- Last gear of a drive that turns a toy car's front end by 180°. It also holds the turning neck in its housing, and works two end switches. One a car, 200,000 a year.
- Datum: twist axis; z runs into the housing.
- Neck: journal 13.87 mm across, end face at z 4.4, two 3 mm keyways on ±y from z 2.6. Pilots at x ±5.1 for 1.7 x 6 screws, heads 3.2 mm.
- Housing floor: z 2.6, bore 14.1.
- Driving pinion: 10 teeth, module 0.5, shifted +0.35, at y 11.5; teeth z 2.7 to 6.3.
- A clutch gear turns above, z 7.6 to 10.6, to within 3.6 mm of the axis.
- Switch plungers at 157° (start) and 23° (end), z 6.4 to 7.9; tips at radius 7.1, to be pushed 0.7, never 1.0. The gear turns counter-clockwise.
- Four 0.7 mm wires pass along the axis; their plugs are 4.1 across.
- Load: 0.16 N·m, and 0.7 N·m of tilt from a hand on the roof.

Four jobs go into one acetal moulding, which runs well against the housing and the pinion.

The centres of 11.5 mm fix 36 teeth, 3 mm wide, shifted in to suit the pinion. At 0.16 N·m a tooth carries 160 / 9 = 18 N.

A recess 1.6 mm deep fits over the journal. Its two 2.9 mm keys take the torque, so the screws only clamp the 1.4 mm web. The toothed rim overlaps the housing's bore and keeps the neck in. Whether the screws bear the tilt must be tested.

The cam has a radius of 7.8 mm, which pushes a plunger by 0.7 mm. It runs from 151° to 209°, with 10° ramps, so each switch is held over the last 6° of travel. It swings on the side away from the clutch gear. Its inner radius of 6.85 mm clears the screw heads, which reach 6.7.

A tube with a 4.9 mm bore rises to z 11 and keeps the wires off the clutch gear.

The part in FreeCAD (millimetres):

```python
"""Twist gear."""

import math
import FreeCAD as App
import Part
from FreeCAD import Vector

TWIST_RANGE = 180
DRAFT = 0.6
CLEAR = 1.9
SHIFT = 0.35
BACKLASH = 0.08
NECK_JOURNAL_R = 7
TWIST_MODULE = 0.5
TWIST_TEETH = 36
GEAR_Z, GEAR_WEB_Z, GEAR_TOP, CAM_R, CAM_TOP = 2.8, 4.4, 5.8, 7.8, 8.4
NECK_SCREWS, KEY_W = [(5.1, 0), (-5.1, 0)], 2.9
WIRE_TUBE, WIRE_TUBE_BORE = 6.7, 4.9  # a plug measures 4.1 across its corners
CLUTCH_TOP = 10.1
POSE_ANGLES = (157, 23)


def polar(r, angle):
    return Vector(r * math.cos(math.radians(angle)), r * math.sin(math.radians(angle)), 0)


def lean(height, draft=DRAFT):
    return abs(height) * math.tan(math.radians(draft))


def peg(at, d, z0, z1, draft=DRAFT):
    """A round boss or core pin, d across at z0, that widens toward z1 by the draft."""
    base, direction = Vector(at[0], at[1], z0), Vector(0, 0, z1 - z0)
    if not draft:
        return Part.makeCylinder(d / 2, abs(z1 - z0), base, direction)
    return Part.makeCone(d / 2, d / 2 + lean(z1 - z0, draft), abs(z1 - z0), base, direction)


def teeth(module, count, backlash=BACKLASH, shift=None, relief=0):
    """An involute gear's outline, a tooth on +x. Pinions are shifted out and their wheels in; the long teeth keep two in mesh when the bearings' play opens the centres."""
    shift = shift if shift is not None else SHIFT if count < 17 else -SHIFT
    pitch, angle = module * count / 2, math.radians(20)
    addendum, dedendum = (0.95, 1.25) if count < 17 else (1.1, 1.2) if shift else (1, 1.2)
    base, root, tip = pitch * math.cos(angle), pitch + module * (shift - dedendum) - relief, pitch + module * (shift + addendum)

    def involute(r):
        a = math.acos(min(base / r, 1))
        return math.tan(a) - a

    def half(r):
        return math.degrees((module * (math.pi / 2 + 2 * shift * math.tan(angle)) - backlash / 2) / (2 * pitch) + involute(pitch) - involute(r))

    foot, edges = max(base, root), []
    for at in (k * 360 / count for k in range(count)):
        if foot > root:
            edges.append(Part.LineSegment(*(polar(r, at - half(r)) for r in (root, foot))).toShape())
        edges.append(Part.Arc(*(polar(r, at - half(r)) for r in (foot, (foot + tip) / 2, tip))).toShape())
        edges.append(Part.Arc(*(polar(tip, at + way * half(tip)) for way in (-1, 0, 1))).toShape())
        edges.append(Part.Arc(*(polar(r, at + half(r)) for r in (tip, (foot + tip) / 2, foot))).toShape())
        if foot > root:
            edges.append(Part.LineSegment(*(polar(r, at + half(r)) for r in (foot, root))).toShape())
        edges.append(Part.Arc(*(polar(root, at + a) for a in (half(root), 180 / count, 360 / count - half(root)))).toShape())
    return Part.Face(Part.Wire(edges))


def make_twist_gear():
    """Keyed and screwed to the neck's journal, it is the flange that keeps the neck in; its cam works the pose switches."""
    first, last, inner = POSE_ANGLES[0] - 6, POSE_ANGLES[1] + TWIST_RANGE + 6, CAM_R - 0.95
    gear = teeth(TWIST_MODULE, TWIST_TEETH).translated(Vector(0, 0, GEAR_Z)).extrude(Vector(0, 0, GEAR_TOP - GEAR_Z))

    # the cylinder's seam is turned into a key, so the recess wall stays whole
    recess = Part.makeCylinder(NECK_JOURNAL_R - 0.05, GEAR_WEB_Z - GEAR_Z, Vector(0, 0, GEAR_Z))
    recess = recess.rotated(Vector(0, 0, 0), Vector(0, 0, 1), 90)
    for y in (6.5, -6.5):
        recess = recess.cut(Part.makeBox(KEY_W, 2.6, GEAR_WEB_Z - GEAR_Z, Vector(-KEY_W / 2, y - 1.3, GEAR_Z)))
    gear = gear.cut(recess)

    outer_arc = Part.Arc(*(polar(CAM_R, a) for a in (first, (first + last) / 2, last))).toShape()
    last_end = Part.makePolygon([polar(CAM_R, last), polar(inner + 0.2, last + 10), polar(inner - 0.1, last + 10)])
    inner_arc = Part.Arc(polar(inner - 0.1, last + 10), polar(inner, (first + last) / 2), polar(inner - 0.1, first - 10)).toShape()
    first_end = Part.makePolygon([polar(inner - 0.1, first - 10), polar(inner + 0.2, first - 10), polar(CAM_R, first)])
    profile = Part.Face(Part.Wire([outer_arc, *last_end.Edges, inner_arc, *first_end.Edges]))
    cam = profile.translated(Vector(0, 0, GEAR_TOP)).extrude(Vector(0, 0, CAM_TOP - GEAR_TOP))

    tube = peg((0, 0), WIRE_TUBE, CLUTCH_TOP + 0.9, GEAR_TOP)  # it keeps the wires off the clutch gear
    gear = gear.fuse(cam).fuse(tube).removeSplitter()
    gear = gear.cut(peg((0, 0), WIRE_TUBE_BORE, GEAR_WEB_Z, CLUTCH_TOP + 1))
    for at in NECK_SCREWS:
        gear = gear.cut(peg(at, CLEAR, GEAR_WEB_Z, GEAR_TOP, 0))
    return gear


result = make_twist_gear()
Part.show(result)
```
